- Function: guides a vertical rod that keeps a press platen square as it rises 300 mm at 20 mm/s.
- Rod: hardened stock shafting, 100 mm in diameter, not reworked where it slides. At the top of the rise its full diameter ends 12 mm above the housing's shoulder.
- Housing: a 112 mm bore, open at the top and 112 mm deep, ending on a shoulder. An 8 mm high wiper must fit above the bush.
- Grease enters through the housing's wall at one point, 92 mm above the shoulder.
- Load: 3 kN sideways, acting up to 720 mm above the bush's middle.
- Foam dust reaches the wiper.
- Needed: 24 a year.

The load acts far above the bush, so it tips the rod: 3 kN × 720 mm = 2.2 kN·m. Length counts most here, since edge pressure falls with its square. I use 102 mm of the 112 mm bore, which leaves room for the wiper. At the top of the rise the rod fills only the upper 90 mm of the bush. The pressure at the ends of that length is then about 6 × 2.16 kN·m / (100 mm × (90 mm)²) = 16 MPa, which greased phosphor bronze takes at 20 mm/s.

The rod is stock shafting, so the play has to be in the bush. I turn the bore to 100.25 mm. The outside is 112.08 mm for a press fit, which leaves a wall of about 5.9 mm.

Grease arrives at one point, and the bush may be pressed in at any angle. A groove 5 mm wide and 1.5 mm deep therefore runs round the outside at 92 mm, and two opposite 4 mm holes lead from it to the rod. The groove is near the upper end, so grease also fills the side where dust would enter.

The model, in OpenSCAD:

```openscad
// Guide bush.

$fn = 192;

SIDES = [-1, 1]; // the two grease holes, towards -Y and +Y
GREASE_WAY = 4;
LEAD = 1; // lead-in of bores, pins and bushes
PRESS = 0.08;
GUIDE_D = 100;
GUIDE_PLAY = 0.25;
HOUSING_L = 120;
HOUSING_FLANGE_T = 40;
GUIDE_BUSH_D = 112;
GUIDE_BUSH_L = 102;
GUIDE_SHOULDER = 8;
GUIDE_GREASE_AT = 20;

GUIDE_GROOVE_AT = HOUSING_L - HOUSING_FLANGE_T + GUIDE_GREASE_AT - GUIDE_SHOULDER;
GUIDE_GROOVE_W = 5;
GUIDE_GROOVE_D = GUIDE_BUSH_D - 3;

module drilled(d, depth) {
    translate([0, 0, -depth])
        cylinder(d = d, h = depth);
}

module bush_profile(bore, outside, length) {
    ri = bore / 2;
    ro = (outside + PRESS) / 2;
    polygon([
        [ri + LEAD, 0],
        [ro - LEAD, 0],
        [ro, LEAD],
        [ro, length - LEAD],
        [ro - LEAD, length],
        [ri + LEAD, length],
        [ri, length - LEAD],
        [ri, LEAD]
    ]);
}

difference() {
    rotate_extrude()
        difference() {
            // the rod is stock shafting, so the play is in the bush
            bush_profile(GUIDE_D + GUIDE_PLAY, GUIDE_BUSH_D, GUIDE_BUSH_L);
            translate([GUIDE_BUSH_D / 2, GUIDE_GROOVE_AT])
                square([GUIDE_BUSH_D - GUIDE_GROOVE_D, GUIDE_GROOVE_W], center = true);
        }
    for (side = SIDES)
        translate([0, side * GUIDE_BUSH_D / 2, GUIDE_GROOVE_AT])
            rotate([-side * 90, 0, 0])
                drilled(GREASE_WAY, 10);
}
```
